This head closes a pump's second cylinder at 340 bar and lets the user prime it to waste by hand. Measure forward from its rear face, on the axis. A 3.175 mm piston, in a seal 8 mm across and 3 mm long, ends 9 to 11 mm in. The housing behind has a centring cup, 36 mm wide and 9.5 mm deep. Two M5 screws, 13 mm to either side, clamp with 1,500 N each. The next head's surface is 24 mm to the right. The priming knob has a flat 2 mm tip, a ring seal for a 7 mm bore about 5 mm behind it, and an M10 x 1 thread from 10.5 mm. Water enters from below and leaves upward. All three tubes use 10-32 fittings with 9.5 mm heads. Our slimmest conical cutter is 60 degrees. Make 1,600 a year.

Metal could shed ions into the water, so the head is PPS-GF40, turned to 40 mm, then milled and drilled. Its 35.95 mm spigot is 10 mm long in a 9.5 mm cup, so the rear face seats first. Pressure over the seal's pocket pushes with 34 x 50.3 = 1,710 N, against 3,000 N of clamping.

Inlet and outlet face each other 14 mm in, just past the piston, so water sweeps upward and takes bubbles along. A 1 mm passage leads on to the knob's seat at 20 mm. The small tip keeps the force on the closed knob to 107 N at most (34 x 3.14).

The waste port is at 22 mm, between seat and ring seal. Straight below, its fitting would hit the inlet's, only 8 mm away, so it is turned 45 degrees, to the side without a neighbour. Ferrule seats have 60 degrees where the standard has 40, so steel ferrules don't suit them.

The knob's ring seal is squeezed into the 7 mm bore, and a sharp step at 28 mm could cut it. So the bore's mouth is tapered, from 7.8 mm wide at 28 mm to 7 mm at 27 mm. That is 44 degrees, too slim for the conical cutter, so the taper is bored on the lathe. With the knob one turn open, the ring still sits in the full bore. That turn opens the passage fully; a second would bring the ring into the taper, where it leaks, so the user's instructions must say one turn.

CAD program (OpenSCAD, mm):

```openscad
// Secondary head. The origin is on the axis at the rear face; z points forward, y up and x to the user's right.

$fn = 96;
eps = 0.01;

TUBE = 1.6;
PORT = 4.83;
PORT_DEPTH = 5;
PORT_CORE = [4.1, 6.5];
PORT_PILOT = 10.5;
PASSAGE = 1;
CONE = 4;
CONE_ANGLE = 60;  // the standard seat has 40 degrees, and the slimmest cutter 60
HEAD = 40;
HEAD_L = 50;
SEAL = [8, 3];
PORT_Z = 14;
SEAT_Z = 20;
CUP = [36, 10];
HEAD_BOLTS = [[-13, 0], [13, 0]];
WASTE_TURN = 45;
KNOB_BORE = [7, 22, 20];
KNOB_LEAD = [7.8, 1];  // taper that leads the knob's ring seal into its bore: width at the mouth, length
KNOB_THREAD = [10, 1, 10.5, 31];
HEAD_SHAPE = [
    [CUP[0] - 1, 0],
    [CUP[0] - 0.05, 0.8],
    [CUP[0] - 0.05, CUP[1]],
    [HEAD, CUP[1]],
    [HEAD, HEAD_L - 1],
    [HEAD - 2, HEAD_L]
];
DRILL = 3.5;

// Revolve [diameter, height] pairs about the z axis.
module turned(outline) {
    rotate_extrude()
        polygon(concat(
            [[0, outline[0][1]]],
            [for (p = outline) [p[0] / 2, p[1]]],
            [[0, outline[len(outline) - 1][1]]]
        ));
}

// Cutter for a port in the side of the head, turned about the head's axis.
module port(z, reach, turn) {
    seat_end = PORT_CORE[1] + (CONE - TUBE) / 2 / tan(CONE_ANGLE / 2);
    rotate([0, 0, turn])
        translate([0, -HEAD / 2, z])
            rotate([-90, 0, 0])
                turned([
                    [PORT, -1],  // starts outside the round side
                    [PORT, PORT_DEPTH],
                    [PORT_CORE[0], PORT_DEPTH],
                    PORT_CORE,
                    [CONE, PORT_CORE[1]],
                    [TUBE, seat_end],
                    [TUBE, PORT_PILOT],
                    [PASSAGE, PORT_PILOT],
                    [PASSAGE, reach]
                ]);
}

// seal, drilled chamber, passage, seat and knob thread along the axis
module bore() {
    turned([
        [SEAL[0], -eps],
        SEAL,
        [DRILL, SEAL[1]],
        [DRILL, PORT_Z + 1],
        [PASSAGE, PORT_Z + 1 + 0.3 * (DRILL - PASSAGE)],
        [PASSAGE, SEAT_Z],
        [KNOB_BORE[0], SEAT_Z],
        [KNOB_BORE[0], HEAD_L - KNOB_BORE[1] - KNOB_LEAD[1]],
        [KNOB_LEAD[0], HEAD_L - KNOB_BORE[1]],
        [KNOB_THREAD[0] - KNOB_THREAD[1], HEAD_L - KNOB_BORE[1]],
        [KNOB_THREAD[0] - KNOB_THREAD[1], HEAD_L - KNOB_BORE[2]],
        [KNOB_THREAD[0], HEAD_L - KNOB_BORE[2]],
        [KNOB_THREAD[0], HEAD_L + eps]
    ]);
}

module bolts() {
    for (p = HEAD_BOLTS)
        translate([p[0], p[1], -eps])
            cylinder(d = 5.5, h = HEAD_L + 2 * eps);
}

difference() {
    turned(HEAD_SHAPE);
    bore();
    bolts();
    port(PORT_Z, HEAD / 2, 0);
    port(PORT_Z, HEAD / 2, 180);
    port(SEAT_Z + 2, HEAD / 2 - 2, -WASTE_TURN);
}
```
